- Closes the front end of a boom tube and keeps that end square under twist.
- The tube is 120 mm high, 100 mm wide and 6 mm thick. Its end is sawn 33 degrees off square, sloping in the 120 mm direction.
- Two 10 mm plates are welded to the tube's sides and run on past the end. Their inner faces are 100 mm apart.
- Two 6 mm air tubes leave the boom close to the middle of the sloping end and must not chafe.
- With a 600 kg pane held out to one side, the plates bring a twist of 1.7 kN m into the tube.
- Rain must be kept out as far as possible.
- 150 a year.

The twist arrives as a couple: one side plate pushes up and the other down, with 1,700 / 0.11 = 15 kN each. An open tube end would lean over into a parallelogram. A plate across it, welded to the tube and to both side plates, stops that.

The slope makes the tube's end 143 mm long. I cut the cap to 136 mm, so it ends halfway over the wall at top and bottom and leaves a ledge for the weld. Its width is 99 mm, 1 mm less than the nominal gap between the plates: a 100 mm tube may come 0.8 mm narrow, and a cap of the full 100 mm then wouldn't go in. The narrowest tube still leaves 0.2 mm, and the welds fill the gap.

The air tubes pass through a 40 mm hole in the middle, with a rubber grommet against chafing and rain. It must be the kind with a closed membrane, pierced for the two tubes: a plain one leaves a 34 mm bore open to the rain. The hole leaves about 30 mm of plate on each side to carry the shear. With 8 mm S355 I estimate about 270 MPa under the full twist, which is still to be tested. It is a flat laser-cut blank, painted after welding.

The part in FreeCAD (millimetres):

```python
"""Nose cap."""

import math

import FreeCAD as App
import Part
from FreeCAD import Vector

INNER = (120, 100, 6, 12)
INNER_MITRE = 33
NOSE_CAP_T = 8  # it closes the boom tube between the side plates, and keeps its end square under twist
CAP_HOLE = 40
CAP_ROOM = 1  # between the side plates, since the tube may come 0.8 narrow; the welds fill it

length = (INNER[0] - INNER[2]) / math.cos(math.radians(INNER_MITRE))
width = INNER[1] - CAP_ROOM

cap = Part.makeBox(length, width, NOSE_CAP_T, Vector(-length / 2, -width / 2, 0))
hole = Part.makeCylinder(CAP_HOLE / 2, NOSE_CAP_T + 2, Vector(0, 0, -1))  # the vacuum tubes' way

result = cap.cut(hole)
Part.show(result)
```
